- White centre of a chromed shower handle. It hides the handle's screw.
- Datum: a ring-shaped seat in the hub, inside a recess 21.8 mm across and 0.8 mm deep.
- Below the seat is a well, 18 mm in diameter and 6.5 mm deep, with a 0.4 mm chamfer at its mouth. A groove of 19 mm diameter runs round it from 4.8 to 6.3 mm below the seat.
- The screw's head, 7 mm wide, comes up to 2.5 mm below the seat.
- It goes in by thumb and sits tight, without rattle. It can be turned upright by hand, since the handle may be fitted in several positions.
- A plumber prises it out with a 2.5 × 0.4 mm blade and uses it again.
- Nothing pulls on it in use; water and cleaners reach it daily.
- 12,000 a year.

Snapping in and out again calls for a springy plastic, so the cap is moulded in white acetal, with a 2 mm wall under a shallow dome.

Its skirt is split into six fingers, 0.8 mm thick at the tip. Their barbs bend in 0.35 mm as they pass the well. Over 5 mm that strains their roots, which draft makes 0.95 mm thick, by 1.5 × 0.95 × 0.35 / 5² = 2.0%. Acetal stands that repeatedly, but only at a rounded root. If they met the rim's underside in a sharp corner, on the side that is stretched, they might crack there. That corner therefore has a 0.3 mm radius; the chamfer at the well's mouth leaves room for it.

The barbs' backs slope at 45° and press on the groove's edge with the fingers still bent 0.15 mm. That pulls the rim onto its seat, yet lets the cap be prised off or turned.

The 21.6 mm rim has 0.1 mm of play a side, too little for a gate mark. The gate is therefore on the tip of a small lug between two fingers, 0.6 mm clear of the well's wall and floor. Opposite, a notch 3 mm wide and 1.5 mm high rises 0.7 mm above the recess and admits the blade.

CAD program (CadQuery, mm):

```python
"""Cap."""

import math
import cadquery as cq

EDGE, COVE_R = 0.3, 0.5  # radii of the inside corners: at the lug and the fingers' roots, and under the dome
MOULD_DRAFT = 0.5
WELL_D = 18
CAP_SEAT_Z = 5
CATCH_Z = -1.3
CATCH_W = 1.5
CAP_D = 21.6
CAP_TOP = 3.5
CAP_CROWN = 1.4
CAP_EDGE_R = 2
CAP_WALL, FINGERS, FINGER_L, FINGER_T, FINGER_GAP, FINGER_PLAY, BARB = 2, 6, 5.9, 0.8, 5, 0.2, 0.55
FINGER_PRELOAD = 0.15  # drawn free; seated, the fingers stay bent so far and pull the cap tight
LUG_R, LUG_W, LUG_T = 7.4, 2, 1.2  # carries the gate on its tip, 0.6 clear of the well's floor and wall
NOTCH_W, NOTCH_DEPTH, NOTCH_H = 3, 1.2, 1.5  # under the cap's rim, for a 2.5 x 0.4 blade to prise it off


def dome_middle(top, end):
    """Middle of the arc that starts level on the axis at that height and runs to the end point."""
    x, drop = end[0], top - end[1]
    radius = (x**2 + drop**2) / (2 * drop)
    half_angle = math.asin(x / radius) / 2
    return radius * math.sin(half_angle), top - radius * (1 - math.cos(half_angle))


def cap_shell():
    """The cap before its skirt is divided into fingers."""
    skirt = WELL_D / 2 - FINGER_PLAY
    catch = CATCH_Z + CATCH_W - CAP_SEAT_Z + FINGER_PLAY + FINGER_PRELOAD  # the barb's 45 degree back presses on the groove's edge
    lean = (CAP_TOP + FINGER_L) * math.tan(math.radians(MOULD_DRAFT))
    dome = (CAP_D / 2, CAP_TOP - CAP_CROWN)
    inside = (skirt - FINGER_T - lean, CAP_TOP - CAP_WALL - CAP_CROWN / 2)
    return (
        cq.Workplane("XZ")
        .moveTo(0, CAP_TOP)
        .threePointArc(dome_middle(CAP_TOP, dome), dome)
        .lineTo(CAP_D / 2, 0)
        .lineTo(skirt + lean, 0)
        .lineTo(skirt, catch)
        .lineTo(skirt + BARB, catch - BARB)
        .lineTo(skirt, -FINGER_L)
        .lineTo(skirt - FINGER_T, -FINGER_L)
        .lineTo(*inside)
        .threePointArc(dome_middle(CAP_TOP - CAP_WALL, inside), (0, CAP_TOP - CAP_WALL))
        .close()
        .revolve(360, (0, 0, 0), (0, 1, 0))
        # the fingers' roots, on the side that is stretched: the only edge at the seat's height that fits in the well
        .edges(
            cq.selectors.BoxSelector(
                (-WELL_D / 2, -WELL_D / 2, -EDGE),
                (WELL_D / 2, WELL_D / 2, EDGE),
                boundingbox=True,
            )
        )
        .fillet(EDGE)
        .edges(cq.selectors.NearestToPointSelector((0, 0, dome[1])))
        .fillet(CAP_EDGE_R)
        .edges(cq.selectors.NearestToPointSelector((0, 0, inside[1])))
        .fillet(COVE_R)
    )


# gaps between the snap fingers
gaps = (
    cq.Workplane("XY", origin=(0, 0, -FINGER_L))
    .polarArray((WELL_D - FINGER_T) / 2, 0, 360, FINGERS)
    .rect(4 * FINGER_T, FINGER_GAP)
    .extrude(FINGER_L, taper=2 * MOULD_DRAFT)
)

# gate lug, in the gap opposite the notch
lug_l = FINGER_L + CAP_TOP - CAP_WALL
lug_lean = lug_l * math.tan(math.radians(MOULD_DRAFT))
lug = (
    cq.Workplane("XY", origin=(-LUG_R, 0, -FINGER_L))
    .rect(LUG_W, LUG_T)
    .workplane(offset=lug_l)
    .rect(LUG_W + 2 * lug_lean, LUG_T + 2 * lug_lean)
    .loft()
)

notch = cq.Workplane("XY", origin=(CAP_D / 2, 0, 0)).box(
    2 * NOTCH_DEPTH, NOTCH_W, NOTCH_H, centered=(True, True, False)
)

cap = cap_shell().cut(gaps).union(lug)

# inside corners where the lug meets the cap
cap = cap.edges(
    cq.selectors.BoxSelector(
        (-LUG_R - LUG_W, -LUG_T, -EDGE),
        (-LUG_R + LUG_W, LUG_T, CAP_TOP - CAP_WALL),
    )
).fillet(EDGE)

result = cap.cut(notch)
```
